One scratch across the knife edge of a vacuum flange makes it leak, so the sealing face must be covered from assembly until it is mounted. The flange is 69.94 mm across and 12.7 mm thick, with its knife edge on 41.9 mm, and round the middle of its rim, 6.35 mm from the sealing face, runs a groove 0.4 mm deep with a 1.5 mm radius. Four leads, 2.9 mm thick and about 700 mm long, come out of the sealing side on a 14 mm circle, and the protection has to pass over them and come off by hand with under 50 N; 500 flanges are shipped a year.

The cover is a shallow LDPE cup, injection-moulded with walls of 1.5 mm. LDPE is soft enough not to mark the knife edge and stretches over the rim.

The leads fill a circle of 16.9 mm, so a 22 mm opening in the floor lets them through while the knife edge stays well covered. The centre remains open to dust, so the unit still needs a bag.

The skirt is 12 mm deep. Its bore is 70.2 mm at the floor and widens by 1° of draft, which helps it start over the flange.

Six beads hold it, each 20° long. They reach 0.25 mm inside the rim's radius and rest in the groove. Short, shallow beads let the skirt stretch between them, both when it comes off the mould's core and when it is pulled from the flange. The pull is to be tested.

CAD program (FreeCAD, mm):

```python
"""Cover."""

from math import radians, tan

import FreeCAD as App
import Part
from FreeCAD import Vector

FLANGE_D = 69.94
FLANGE_T = 12.7
DRAFT = 1
COVER_D, COVER_L, COVER_WALL, COVER_EDGE = 73.2, 13.5, 1.5, 0.4
COVER_HOLE = 22
BEADS, BEAD_ARC, BEAD_R, BEAD_CATCH = 6, 20, 0.9, 0.25  # they rest in the flange's rim groove

ORIGIN, AXIS = Vector(0, 0, 0), Vector(0, 0, 1)


def half_section(*points):
    """(diameter, z) points as (radius, z)."""
    return [Vector(d / 2, 0, z) for d, z in points]


def circles(shape, d, z):
    """The circular edges of diameter d at height z."""
    return [e for e in shape.Edges if isinstance(e.Curve, Part.Circle)
            and abs(e.Curve.Radius - d / 2) < 1e-5 and abs(e.Curve.Center.z - z) < 1e-5]


skirt, bore = COVER_L - COVER_WALL, COVER_D - 2 * COVER_WALL
flare = 2 * skirt * tan(radians(DRAFT))
section = half_section((COVER_HOLE, -COVER_WALL), (COVER_D, -COVER_WALL), (COVER_D + flare, skirt),
                       (bore + flare, skirt), (bore, 0), (COVER_HOLE, 0))
cover = Part.Face(Part.makePolygon(section + section[:1])).revolve(ORIGIN, AXIS, 360)
cover = cover.makeFillet(COVER_EDGE, circles(cover, bore, 0))
cover = cover.makeFillet(COVER_WALL, circles(cover, COVER_D, -COVER_WALL))
cover = cover.makeChamfer(COVER_EDGE, circles(cover, bore + flare, skirt))

bead_centre = Vector(FLANGE_D / 2 - BEAD_CATCH + BEAD_R, 0, FLANGE_T / 2)
bead_circle = Part.Circle(bead_centre, Vector(0, 1, 0), BEAD_R).toShape()
bead = Part.Face(Part.Wire([bead_circle])).revolve(ORIGIN, AXIS, BEAD_ARC)
beads = [bead.rotated(ORIGIN, AXIS, 360 / BEADS * i) for i in range(BEADS)]

result = cover.multiFuse(beads).removeSplitter()
Part.show(result)
```
